- Ties an eye at a robot's elbow to one at its wrist, and so keeps the gripper level. Any stretch tilts the load.
- Pivots 1,350 mm apart.
- Each steel eye ends 74 mm from its pivot in a flat neck, 34 mm square, with a round spigot 25.8 mm across and 20 mm long. The eyes' bearing bores are cut after this piece and the eyes are one.
- Pull: 3.3 kN from the payload at the worst angle, 8 kN in an emergency stop. Brief pushes are smaller.
- It moves with the arm, in dusty air.
- 200 a year.

The pull is modest, so stretch, weight and weldability decide. I saw a length of S355 tube, which welds without preheating. It is 34 mm across, as wide as the eyes' necks, and the 4 mm wall gives a 26 mm bore that slips over their spigots. The length is 1,350 − 2 x 74 = 1,202 mm.

The section is 377 mm². An emergency stop stresses it by 8,000 / 377 = 21 MPa, and the payload stretches it 3,300 x 1,202 / (377 x 210,000) = 0.05 mm. As a strut it would buckle only near 49 kN. A solid bar of the same diameter would weigh 8.6 kg instead of 3.6 kg.

Welding both eyes on closes the tube, so a 3 mm hole at mid-length lets the hot air out. The ends need no closer cut than a saw gives, as boring the eyes afterwards sets the centres.

CAD program (CadQuery, mm):

```python
"""Front rod."""

import cadquery as cq

FOREARM = 1350

ROD_TUBE = 34
ROD_WALL = 4
EYE_NECK = 74

length = FOREARM

tube = (
    cq.Workplane("YZ", origin=(EYE_NECK, 0, 0))
    .circle(ROD_TUBE / 2)
    .circle(ROD_TUBE / 2 - ROD_WALL)
    .extrude(length - 2 * EYE_NECK)
)

# vent for welding
vent = (
    cq.Workplane("XY", origin=(length / 2, 0, ROD_TUBE / 2))
    .circle(3 / 2)
    .extrude(-(ROD_WALL + 2))
)

result = tube.cut(vent)
```
